Where two links of a robot arm are joined, a ring of screw heads and two dowel ends show on the outside. They need a cover that keeps dirt out, holds the dowels in, and comes off without tools when the joint is serviced.

- Seat: a turned groove 179 mm in diameter and 16 mm wide, open at one end and closed at the other by a shoulder of 182 mm.
- Twenty countersunk M5 heads and two 6 mm dowels lie 0.3 mm below the seat, 9 mm from the open end.
- Beyond the open end, after a gap of 1 mm, a barrel of 188 mm turns at up to 20 rpm. The cover must not touch it.
- People may brush against it, and it is wiped with mild cleaners.
- Yearly need: 200.

A rigid cover would need its own screws, or a split and a clasp. A rubber band needs neither: it is rolled back by hand and grips by its own tension. EPDM stands wiping and ages slowly in air.

I cut it from sleeve, 176 mm in bore, 184 mm outside and 16 mm wide. On the 179 mm seat it is stretched by 3 mm, or 1.7%. That is enough to hold it and little enough that it should not creep loose. The wall is 4 mm, so it stands about 2.5 mm proud of the 182 mm shoulder and a finger can get hold of its edge.

The width equals the seat's. One side lies against the shoulder and the other ends level with the groove's mouth, which leaves the whole 1 mm gap to the turning barrel. A plain ring of one section also means no right or wrong way round.

The part in build123d (millimetres):

```python
"""Large band."""

from dataclasses import dataclass
from functools import cache
from build123d import *

def section(points):
    """Half section of a round piece, from (radius, z) corners."""
    return Face(Wire.make_polygon([(r, 0, z) for r, z in points]))


def ring(outer, inner, z0, z1):
    return section([(inner / 2, z0), (outer / 2, z0), (outer / 2, z1), (inner / 2, z1)])


BAND_PROUD = 1
BAND_STRETCH = (0.021, 3)  # share of the seat's diameter, and the most in mm


@dataclass(frozen=True)
class Port:
    """The socket at the end of a link. It takes a spigot, which two reamed dowels clock and radial screws hold, all under a rubber band"""

    outer: float
    socket: float
    depth: float
    band: float
    rebate: float
    rim: float  # wall of the spigot
    m: float
    count: int
    length: float  # of its screws and dowels
    inset: float  # from the mouth to their axes
    dowel: float


BASE_PORT = Port(182, 164, 20, 16, 179, 11, 5, 20, 16, 9, 6)


def band_sizes(port, collar=0):
    """Outside, bore and width."""
    return port.outer + 2 * BAND_PROUD, round(port.rebate - min(BAND_STRETCH[0] * port.rebate, BAND_STRETCH[1]), 1), port.band + collar


@cache
def make_band(port, collar=0):
    with BuildPart() as band:
        outer, bore, width = band_sizes(port, collar)
        revolve(ring(outer, bore, 0, width), Axis.Z)
    return band.part


result = make_band(BASE_PORT)
```
